- The rear half of a closed case round a 200 mm wire spool, carried on a robot's turning shoulder. It keeps dust off the wire.
- Datum: spindle axis at the rear face of this part; z toward the spool.
- Rear: a 70 mm metal spacer, with a spigot 24 mm across and 3 mm high. A 5 mm pin stands 27 mm below the axis.
- Front: the spindle's 70 mm flange tightens against that spigot. The spindle carries the spool, which starts at z 78.
- Lid: its skirt comes back to z 52. Inside, it follows a 135 mm radius joined by straight flanks to a 22 mm radius, centred 153 mm out at 33 degrees, where the wire leaves.
- Load: its own weight and knocks.
- 300 a year.

With the spool's weight on the spindle, this is only a shell. Vacuum forming 3 mm ABS over a raised tool suits a tray this wide at 300 a year; an injection mould of that size would cost far more. The floor meets the tool first and keeps nearly the sheet's thickness. The walls, drawn 3 mm thick, stretch to about 2 mm, which still does for a shell.

The tray is 60 mm deep, so the lid's skirt overlaps it by 8 mm. Its rim follows the lid's outline 1.1 mm inside, spout included, which lets the lid slip on by hand. As the tool shapes the inside, the thinned wall widens that gap to about 2 mm. All walls lean outward toward the rim so that the tray leaves the tool. They step out by about 8 mm between z 24 and 31.

The floor is 3 mm thick, as high as the spigot. The spindle therefore tightens on metal, and the plastic is held without being crushed. After trimming, a 24.5 mm hole is drilled for the spigot and a 5.5 mm hole for the pin, which stops the case from turning and keeps its spout in line with the liner.

CAD program (FreeCAD, mm):

```python
"""Spool case."""

import math
import FreeCAD as App
import Part
from FreeCAD import Vector

SPACER_SPIGOT = 24
SPACER_PIN = 27
DRUM_R = 135
DRUM_SPLIT = 60
DRUM_WALL = 3
SPOUT = 153
SPOUT_R = 22
SPOUT_ANGLE = 33


def polar(r, angle):
    return r * math.cos(math.radians(angle)), r * math.sin(math.radians(angle))


def belt_round(discs, z=0):
    """The wire of a string laid round discs (x, y, r), which are listed anticlockwise."""
    pairs = list(zip(discs, discs[1:] + discs[:1]))
    normals = [math.degrees(math.atan2(b[1] - a[1], b[0] - a[0]) - math.acos((a[2] - b[2]) / math.dist(a[:2], b[:2]))) for a, b in pairs]

    def on(disc, angle):
        x, y = polar(disc[2], angle)
        return Vector(disc[0] + x, disc[1] + y, z)

    edges = []
    for k, (a, b) in enumerate(pairs):
        middle = normals[k - 1] + (normals[k] - normals[k - 1]) % 360 / 2
        edges.append(Part.Arc(on(a, normals[k - 1]), on(a, middle), on(a, normals[k])).toShape())
        edges.append(Part.LineSegment(on(a, normals[k]), on(b, normals[k])).toShape())
    return Part.Wire(edges)


SPOOL_PIN = Vector(0, -SPACER_PIN, 0)  # the pin that keeps the case from turning on the spacer


def drum_body(levels):
    """A drum with its spout, through levels (z, how far inside the outline of DRUM_R and SPOUT_R; negative is outside)."""
    wires = [belt_round([(0, 0, DRUM_R - inset), (*polar(SPOUT, SPOUT_ANGLE), SPOUT_R - inset)], z)
             for z, inset in levels]
    return Part.makeLoft(wires, True, True)


CASE_LEVELS = [(0, 19.5), (1.2, 16.2), (3.3, 14.2), (6.5, 13), (24, 11), (31, 3), (34, 2), (DRUM_SPLIT, 1.1)]
CASE_ROOM = [(DRUM_WALL, 19.5), (4, 17.5), (7, 16), (25.5, 14), (33.5, 5), (DRUM_SPLIT + 1, 4.1)]
DRUM_HOLES = [(Vector(0, 0, 0), SPACER_SPIGOT + 0.5), (SPOOL_PIN, 5.5)]

case = drum_body(CASE_LEVELS).cut(drum_body(CASE_ROOM))
for place, d in DRUM_HOLES:
    case = case.cut(Part.makeCylinder(d / 2, DRUM_WALL + 2, place - Vector(0, 0, 1)))

result = case
Part.show(result)
```
